Design the compound gear in the middle of a toy-size gearmotor's train. Heights z are from the housing's seam.

1. It turns freely on a 2 mm ground steel pin.
2. Driver: a 12-tooth nylon pinion, module 0.5, profile shift +0.3, on an axis 12 mm away; usable teeth from z = −1.8 to 1.2.
3. Driven: a 32-tooth nylon wheel, module 0.5, unshifted, on that same axis; teeth from z = 3.4 to 4.9.
4. End stops: faces at z = −6.65 and z = 5.5. The upper one has a groove 0.6 mm deep, between radii 2 and 3.7 mm.
5. A crown gear's rim comes within 5 mm of this gear's axis between z = −4.1 and −1.85.
6. Torque 16.5 mN·m at stall; 1,200 rpm free. Greased.
7. 100,000 a year.

The axis distance settles the teeth: 12 mm at module 0.5 allows 48 per pair, so the wheel has 36 teeth and the pinion 16. The wheel takes a shift of −0.3 to match its driver.

Both mating gears are nylon, so this one is moulded in acetal, an unlike plastic that runs well against nylon and on steel. The wheel is 2 mm wide, from z = −1.1 to 0.9. The pinion rises to 5.35 and spans the driven wheel's whole width. That mesh carries 16.5 / 4 = 4.1 N over 1.5 mm, about 18 MPa with a form factor of 0.3.

Below the wheel a slim 4.6 mm hub passes the crown gear's rim with 2.6 mm to spare. It reaches down to z = −6.5, which leaves 0.15 mm of float at each end and gives the 2.1 mm bore a long guide against tilting. The wheel's teeth are long, with an addendum of 1.3 modules, to keep contact when the plays part the axes. The moulding gates sit on the pinion's end, where the groove clears their stubs.

CAD program (FreeCAD, mm):

```python
"""First gear."""

import FreeCAD as App
import Part
from FreeCAD import Vector
from math import acos, cos, degrees, pi, radians, sin, tan

DRAFT = 1
LEAD_IN = 0.3
CASE_W = 18.8
CASE_WALL = 1.2
THRUST_H = 0.2
END_FLOAT = 0.15
GEAR_RUN = 0.1  # of the gears on their ground pins
CASE_FLOOR = CASE_W / 2 - CASE_WALL
THRUST_Z = CASE_FLOOR - THRUST_H
MODULE, PRESSURE_ANGLE, TOOTH_THINNING, SHIFT = 0.5, 20, 0.05, 0.3
WHEEL_TOOTH = (1.3, 1.35)
PINION_TOOTH = (1, 1.55)
Z_FIRST = 36
Z_FIRST_PINION = 16
PIN_D = 2
GEAR_HUB_D, COLLAR_T = 4.6, 1.2
FIRST_LEVELS = (-THRUST_Z + COLLAR_T + 2 * END_FLOAT, -1.1, 0.9, 5.35)  # hub's foot, wheel's back and face, pinion's top


def polar(radius, angle):
    return Vector(radius * cos(radians(angle)), radius * sin(radians(angle)), 0)


def section(points):
    """A closed outline in the XZ plane."""
    corners = [Vector(x, 0, z) for x, z in points]
    return Part.Face(Part.makePolygon(corners + corners[:1]))


def bore(diameter, start, end):
    """A hole along z, with a lead-in at its start."""
    r, way = diameter / 2, 1 if end > start else -1
    outline = section([(0, start), (r + LEAD_IN, start), (r, start + way * LEAD_IN), (r, end), (0, end)])
    return outline.revolve(Vector(0, 0, 0), Vector(0, 0, 1), 360)


def gear_outline(teeth, shift, z, tooth):
    """Involute teeth, each flank an arc through three points of the involute."""
    pitch, alpha, (addendum, dedendum) = MODULE * teeth / 2, radians(PRESSURE_ANGLE), tooth
    base, tip, root = pitch * cos(alpha), pitch + MODULE * (addendum + shift), pitch - MODULE * (dedendum - shift)
    thickness = MODULE * (pi / 2 + 2 * shift * tan(alpha)) - TOOTH_THINNING

    def half_angle(radius):
        roll = acos(min(1, base / radius))
        return degrees(thickness / (2 * pitch) + tan(alpha) - alpha - tan(roll) + roll)

    start = max(base, root)
    flank = [(r, half_angle(r)) for r in (start, (start + tip) / 2, tip)]
    edges = []
    for k in range(teeth):
        at, foot = k * 360 / teeth, flank[0][1]
        rising = [polar(r, at - a) for r, a in flank]
        falling = [polar(r, at + a) for r, a in reversed(flank)]
        if start > root:
            edges.append(Part.makeLine(polar(root, at - foot), rising[0]))
        edges.append(Part.Arc(*rising).toShape())
        edges.append(Part.makeLine(rising[-1], falling[0]))
        edges.append(Part.Arc(*falling).toShape())
        if start > root:
            edges.append(Part.makeLine(falling[-1], polar(root, at + foot)))
        edges.append(Part.makeLine(polar(root, at + foot), polar(root, at + 360 / teeth - foot)))
    return Part.Face(Part.Wire(edges)).translated(Vector(0, 0, z))


levels = FIRST_LEVELS
hub = GEAR_HUB_D
wheel = Z_FIRST
wheel_shift = -SHIFT
pinion = Z_FIRST_PINION
pinion_shift = 0

foot, back, face, top = levels
gear = Part.makeCone(hub / 2, hub / 2 + (back - foot) * tan(radians(DRAFT)), back - foot, Vector(0, 0, foot))
gear = gear.fuse(gear_outline(wheel, wheel_shift, back, WHEEL_TOOTH).extrude(Vector(0, 0, face - back)))
gear = gear.fuse(gear_outline(pinion, pinion_shift, face, PINION_TOOTH).extrude(Vector(0, 0, top - face)))
gear = gear.removeSplitter()
gear = gear.cut(bore(PIN_D + GEAR_RUN, foot, top))

result = gear
Part.show(result)
```
